A wire feeder rides on the elbow of a welding robot, and the elbow's mounting pad is much smaller than the feeder. Design what carries one on the other.

Datum is the point above the elbow's axis in the arm's middle plane, with x to the right and y to the rear. The pad spans x −38 to 38 and y −40 to 60. It has four M6 threads, 10 mm deep, at x ±22 and y −25 and 45. The feeder stands on an insulating plate that covers x −126 to −30 and y −72 to 124. Its four M5 screws come down at x −118 and −38, y −66 and 118, and may stick out below by 3 mm. Feeder and torch cable weigh about 6 kg, and a hard stop triples that. Spatter falls here. We build 800 robots a year.

The feeder stands mostly to the left of its pad, so the shelf is a short cantilever. In a hard stop, 180 N at the feeder's middle, about 40 mm outside the pad, makes 7 N m. Even if only the 100 mm along the pad bear that, 5 mm of steel sees about 17 MPa, so a flat plate needs no ribs or bends.

The thickness comes from the threads: 5 mm of S235 gives M5 six full turns, and the feeder bolts down without loose nuts underneath. The plate is laser cut, tapped in a jig and powder coated.

It measures 170 × 204 mm with 8 mm corners, and so supports the whole insulating plate, with 2 to 4 mm to spare on its three outer sides. Four 6.6 mm holes meet the pad. The heads of their left pair lie 3 mm beside the insulating plate, which can therefore lie flat.

The part in build123d (millimetres):

```python
"""Feeder shelf."""

from types import SimpleNamespace as Sizes
from typing import NamedTuple
from build123d import *

LEAD = 0.5  # lead-in chamfer on seats and spigots
RIGHT = (1, 0, 0)
LEFT = (-1, 0, 0)
BACK = (0, 1, 0)
UP = (0, 0, 1)
CUT = Mode.SUBTRACT
PITCHES = {3: 0.5, 4: 0.7, 5: 0.8, 6: 1, 8: 1.25, 10: 1.5, 12: 1.75, 16: 2, 20: 1.5, 32: 1.5, 36: 1.5, 40: 1.5}
CLEAR = {3: 3.4, 4: 4.5, 5: 5.5, 6: 6.6, 8: 9, 10: 11, 12: 13.5, 16: 18}


def face(x, y, z, out, turn=0):
    """The plane through a point that looks toward out. Its x runs along the piece's x, or along y if it looks along x."""
    plane = Plane((x, y, z), x_dir=BACK if out in (RIGHT, LEFT) else RIGHT, z_dir=out)
    return Plane(plane.location * Rot(0, 0, turn))


def moved(plane, x=0, y=0, z=0, turn=0):
    return Plane(plane.location * Pos(x, y, z) * Rot(0, 0, turn))


def flipped(plane):
    return Plane(plane.location * Rot(180, 0, 0))


def grid_of(plane, xs, ys):
    return [moved(plane, x, y) for x in xs for y in ys]


def both(size):
    return -size, size


def outline(*corners):
    """A sketch through corners (x, y) or (x, y, radius)."""
    if sum(a[0] * b[1] - b[0] * a[1] for a, b in zip(corners, corners[1:] + corners[:1])) < 0:
        corners = corners[::-1]
    sketch = Face(Wire.make_polygon([c[:2] for c in corners]))
    for x, y, r in (c for c in corners if len(c) > 2 and c[2]):
        sketch = sketch.fillet_2d(r, [sketch.vertices().sort_by_distance((x, y, 0))[0]])
    return sketch


def rect(x0, x1, y0, y1, r=0):
    return [(x0, y0, r), (x1, y0, r), (x1, y1, r), (x0, y1, r)]


def slot_sketch(a, b, width):
    a, b = Vector(a), Vector(b)
    along = (b - a).normalized() * width / 2
    side = Vector(-along.Y, along.X)
    return Face(Wire([Edge.make_line(a - side, b - side), Edge.make_three_point_arc(b - side, b + along, b + side), Edge.make_line(b + side, a + side), Edge.make_three_point_arc(a + side, a - along, a - side)]))


def prism(plane, sketch, start, end, mode=Mode.ADD, taper=0):
    """Extrudes a sketch, or the outline through a list of corners, from start to end along the plane's z."""
    sketch = outline(*sketch) if isinstance(sketch, list) else sketch
    if end < start:
        plane, sketch, start, end = flipped(plane), sketch.mirror(Plane.XZ), -start, -end
    sketch = sketch if sketch.normal_at().Z > 0 else -sketch
    if taper:
        add(plane.offset(start).location * Solid.extrude_taper(sketch, (0, 0, end - start), taper), mode=mode)
    else:
        extrude(plane.offset(start).location * sketch, end - start, mode=mode)


def half_section(profile):
    return Plane.XZ.location * outline(*((d / 2, *rest) for d, *rest in profile))


def spun(plane, profile, mode=Mode.ADD):
    """Revolves a closed profile of (diameter, z) or (diameter, z, radius) about the plane's z."""
    revolve(plane.location * half_section(profile), Axis(plane.origin, plane.z_dir), mode=mode)


class Holes(NamedTuple):
    """Holes under the planes at. A tapped one has d as its thread, depth deep; sink is a counterbore's diameter and depth."""

    at: list
    d: float
    depth: float
    tapped: bool = False
    through: bool = False
    sink: tuple = ()
    reamed: bool = False
    point: float = 0.18  # the height of the drill's point, in diameters

    @property
    def drill(self):
        return round(self.d - PITCHES[self.d] + 0.01, 1) if self.tapped else self.d

    @property
    def drilled(self):
        return self.depth + (0 if self.through else 3 * PITCHES[self.d] if self.tapped else 0.6 * self.reamed)


class Seat(NamedTuple):
    """A bored seat under the plane at, with its lead-in."""

    at: Plane
    d: float
    depth: float
    lead: float = LEAD


class Notch(NamedTuple):
    """A zero notch in a rim, under the plane at, whose x points out of the rim."""

    at: Plane
    depth: float


ZERO_PIN = 5


def tapped(at, d, depth, through=False):
    return Holes(at, d, depth, True, through)


def clearance(at, screw, depth, sink=()):
    return Holes(at, CLEAR[screw], depth, through=True, sink=sink)


def machine(*features):
    """Cuts seats, notches and holes into the part that is being built."""
    for f in features:
        if isinstance(f, Notch):
            prism(f.at, slot_sketch((0, 0), (ZERO_PIN, 0), ZERO_PIN), 0, -f.depth, CUT)
            continue
        if isinstance(f, Seat):
            spun(f.at, [(0, 0), *([(f.d + 2 * f.lead, 0), (f.d, -f.lead)] if f.lead else [(f.d, 0)]), (f.d, -f.depth), (0, -f.depth)], CUT)
            continue
        profile = [(0, 0), (f.sink[0], 0), (f.sink[0], -f.sink[1]), (f.d, -f.sink[1])] if f.sink else [(0, 0), (f.d, 0)]
        profile += [(f.d, -f.depth)] + ([(f.drill, -f.depth), (f.drill, -f.drilled)] if f.drilled > f.depth else [])
        tool = Solid.revolve(half_section([*profile, (0, -f.drilled - (0 if f.through else f.point * f.drill))]), 360, Axis.Z)
        with Locations(*(p.location for p in f.at)):
            add(tool, mode=CUT)


def plate(corners, thick, *features):
    """A flat piece on z = 0 with its holes."""
    with BuildPart() as part:
        prism(Plane.XY, corners, 0, thick)
        machine(*features)
    return part.part


ELBOW = Sizes(d=164, right=100, collar=(140, -32), spigot=(136, -42), wall=(8, 26), roll_d=152, front=-140, back=90, shell=7, pad=(38, -40, 60, 281))
FEEDER_TAPS = tapped(grid_of(face(0, 0, ELBOW.pad[3], UP), both(22), (ELBOW.pad[1] + 15, ELBOW.pad[2] - 15)), 6, 10)
SHELF = Sizes(thick=5, outline=rect(-128, 42, -76, 128, 8))
SHELF_HOLES = clearance([p.offset(SHELF.thick - ELBOW.pad[3]) for p in FEEDER_TAPS.at], FEEDER_TAPS.d, SHELF.thick)
INSULATOR = Sizes(thick=8, outline=rect(-126, -30, -72, 124, 6))
FEEDER = Sizes(foot=ELBOW.pad[3] + SHELF.thick + INSULATOR.thick, sole=6, drive=(-126, -48), y=(-58, 110), top=432, wire=(-82, 385), motor=(30, 372), valve=(-2, -36, 339), stud=(-34, 98, 322), screws=((-118, -38), (-66, 118)))
SHELF_TAPS = tapped(grid_of(Plane.XY.offset(SHELF.thick), *FEEDER.screws), 5, SHELF.thick, True)

result = plate(SHELF.outline, SHELF.thick, SHELF_HOLES, SHELF_TAPS)
```
